On a robot's swing arm, the eye of a torsion spring is clamped between two rubber rings, and a core through the stack must carry the eye and set how far the rings are squeezed. The eye is bent from 2.4 mm wire with a 5.4 mm bore, and its middle lies 5.8 mm above a flat, 9.4 mm wide plastic seat. The rings are 9 mm across and 3 mm high, and each should be squeezed by 0.4 mm under a 9 mm washer. A 2.6 mm tapping screw holds everything down. The eye pushes sideways with up to 33 N. In six of the 18 places on each robot the same stack holds a 1 mm wire rope. It works outdoors in dust, and 27,000 are needed a year.

The screw must pull tight on metal, or the rubber's squeeze would depend on the assembler's hand. The wire would also wear the screw's thread. A steel tube with a collar answers both.

It is cold-headed from C10C wire, which wastes little metal at 27,000 a year, then pierced and given black zinc plating.

Starting from the eye's middle, half the wire is 1.2 mm and a squeezed ring 2.6 mm. The collar is therefore 2 mm high and the whole sleeve 9.6 mm, where the washer stops. The tube is 5 mm across, 0.4 mm less than the eye's bore, and its 2.8 mm hole clears the screw. Round the 1 mm rope the same sleeve leaves 9.6 − 2 − 1 = 6.6 mm for two rings of 3 mm, so there they are not squeezed but lie 0.6 mm loose. The rope only pulls, and its eye still bears on the tube, but the 0.4 mm squeeze is missed in these six places. The rings there must be 3.7 mm high instead of 3 mm: 2 × (3.7 − 0.4) = 6.6 mm. The sleeve can stay as it is.

The collar is 9 mm wide to back the whole ring and to resist tipping: 33 N × 5.8 mm over the 4.1 mm radius inside its rounded edge needs only 47 N from the screw. Sliding asks for more: with a friction of 0.2 between collar and plastic, the screw must pull with 33 N / 0.2 = 165 N, or the sleeve shifts until it leans on the screw. The screw's tightening torque must be set for that.

The model, in CadQuery:

```python
"""Mount sleeve. Screwed tight on its plastic seat, it takes the eye's push and sets the rings' squeeze."""

import cadquery as cq

TAPPER_CLEAR = 2.8
SLEEVE_CHAMFER = 0.3
MOUNT_D = 9
MOUNT_RING = 3  # each of the two rubber rings, 75 Shore A
MOUNT_SQUEEZE = 0.4  # of each ring, with the screw tight on the sleeve
MOUNT_TUBE = 5  # eyes and rope bear on this steel, not on rubber or thread
MOUNT_COLLAR = 2
MOUNT_R = 0.4
SPRING_WIRE = 2.4  # as thick as the payload needs
MOUNT_L = MOUNT_COLLAR + 2 * (MOUNT_RING - MOUNT_SQUEEZE) + SPRING_WIRE

collar = cq.Workplane("XY").circle(MOUNT_D / 2).extrude(MOUNT_COLLAR).edges("%CIRCLE").fillet(MOUNT_R)
tube = cq.Workplane("XY").circle(MOUNT_TUBE / 2).extrude(MOUNT_L).faces(">Z").edges().chamfer(SLEEVE_CHAMFER)
bore = cq.Workplane("XY").circle(TAPPER_CLEAR / 2).extrude(MOUNT_L)

result = collar.union(tube).cut(bore)
```
